A fan motor and its wheel, 4.5 kg together, stand on this carrier, which spans the 565 mm between two thin side walls just under a sheet floor. From the fan's axis and the floor's underside, the motor's foot is 26 mm down with four M6 threads on a 58 mm circle; the floor has rivet holes at x = ±50, ±150 and ±250, y = ±73 and stops 6 mm short of each wall from y = -58 to 58 to let the carrier's ends up, each wall has M5 screw holes at y = -45, 0 and 45, 10 mm up, and a 7 mm motor lead leaves toward +y at x = -152, 13 mm down. The filter leaves 49 mm free below the floor, the motor reacts with 1.3 N·m at 22.5 revolutions a second, and 2,000 a year are needed for indoor air.

The carrier must be stiff over 565 mm yet shallow. A flat strip 124 mm wide and 1.52 mm thick would sag over 20 mm under the motor's 44 N. Folded into a hat section 27.5 mm deep, the same sheet has about 37,000 mm⁴ and sags 0.02 mm as a hinged beam.

It is laser cut and folded from 1.52 mm galvanised steel. The web lies 26 mm down, where the motor's foot needs it, and has four 6.6 mm holes for screws from below. The lips lie flat against the floor and take twelve rivets.

At each end the web turns up into a tab 112 mm wide that lies against the wall. Three M5 clinch nuts in each tab let the screws be driven from outside. A 12 mm hole in one flank takes a grommet, so the lead doesn't rub on a cut edge.

The model, in CadQuery:

```python
"""Motor support. x and y run from the fan's axis; z = 0 lies 112 mm above the floor's underside, which is at DECK_Z."""

import cadquery as cq

SHEET = 0.91
HEAVY, HEAVY_R = 1.52, 1.6
RIVET_HOLE = 3.4
CLEAR = {3: 3.4, 4: 4.5, 5: 5.5, 6: 6.6}
CLINCH_HOLE = {3: 4.2, 4: 5.4, 5: 6.4, 6: 8.7}
BODY_W = 567
INSIDE = BODY_W / 2 - SHEET  # what goes between the walls is bent to this size +0/-0.4
DECK_RIVET_Z = -102
DECK_Z = -112
DECK_FLANGE = 19
SUPPORT_SCREWS_Y = (-45, 0, 45)
SUPPORT_Z, SUPPORT_L, SUPPORT_W, SUPPORT_LIP, SUPPORT_TAB = -138, 550, 124, 20, 112
SUPPORT_RIVETS = [(x, y) for x in range(-250, 251, 100) for y in (-73, 73)]
VENT_D = 12
VENT_PITCH = 16
MOTOR_PCD = 58
LEAD_X = -9.5 * VENT_PITCH
LEAD_Z = -125
GROMMET_HOLE = VENT_D


def both_sides(*points):
    return [(-u, v) for u, v in reversed(points)] + list(points)


web, lip, y = SUPPORT_Z - HEAVY / 2, DECK_Z - HEAVY / 2, SUPPORT_W / 2
bottom = SUPPORT_Z - HEAVY
y_in, y_out, y_end = y - HEAVY / 2, y + HEAVY / 2, y + SUPPORT_LIP

# The channel, with a lip along each side
under = both_sides((y_out, bottom), (y_out, DECK_Z - HEAVY), (y_end, DECK_Z - HEAVY))
over = both_sides((y_in, SUPPORT_Z), (y_in, DECK_Z), (y_end, DECK_Z))
channel = (
    cq.Workplane("YZ")
    .polyline(under + over[::-1])
    .close()
    .extrude(SUPPORT_L / 2, both=True)
    # insides of the bends
    .edges("|X")
    .edges(cq.selectors.BoxSelector((-1, -y - HEAVY, web), (1, y + HEAVY, lip)))
    .fillet(HEAVY_R)
    # outsides of the bends
    .edges("|X")
    .edges("<Z or >Z")
    .filter(lambda e: abs(e.Center().y) < y + HEAVY)
    .fillet(HEAVY_R + HEAVY)
)

# The tabs that stand up at the ends
tab_top = DECK_Z + DECK_FLANGE
outside = both_sides((INSIDE, bottom), (INSIDE, tab_top))
inside = both_sides((INSIDE - HEAVY, SUPPORT_Z), (INSIDE - HEAVY, tab_top))
tabs = (
    cq.Workplane("XZ")
    .polyline(outside + inside[::-1])
    .close()
    .extrude(SUPPORT_TAB / 2, both=True)
    .edges("|Y")
    .edges("<<Z[-2]")
    .fillet(HEAVY_R)
    .edges("|Y")
    .edges("<Z")
    .fillet(HEAVY_R + HEAVY)
)

support_rivets = (
    cq.Workplane("XY", origin=(0, 0, DECK_Z))
    .pushPoints(SUPPORT_RIVETS)
    .circle(RIVET_HOLE / 2)
    .extrude(2 * HEAVY, both=True)
)
support_screws = (
    cq.Workplane("YZ")
    .pushPoints([(sy, DECK_RIVET_Z) for sy in SUPPORT_SCREWS_Y])
    .circle(CLINCH_HOLE[5] / 2)
    .extrude(BODY_W / 2, both=True)
)
motor_screws = (
    cq.Workplane("XY", origin=(0, 0, bottom))
    .polarArray(MOTOR_PCD / 2, 45, 360, 4)
    .circle(CLEAR[6] / 2)
    .extrude(2 * HEAVY, both=True)
)
wall_grommet = (
    cq.Workplane("XZ", origin=(LEAD_X, y_out, LEAD_Z))
    .circle(GROMMET_HOLE / 2)
    .extrude(2 * HEAVY, both=True)
)

result = (
    channel.union(tabs)
    .cut(support_rivets)
    .cut(support_screws)
    .cut(motor_screws)
    .cut(wall_grommet)
)
```
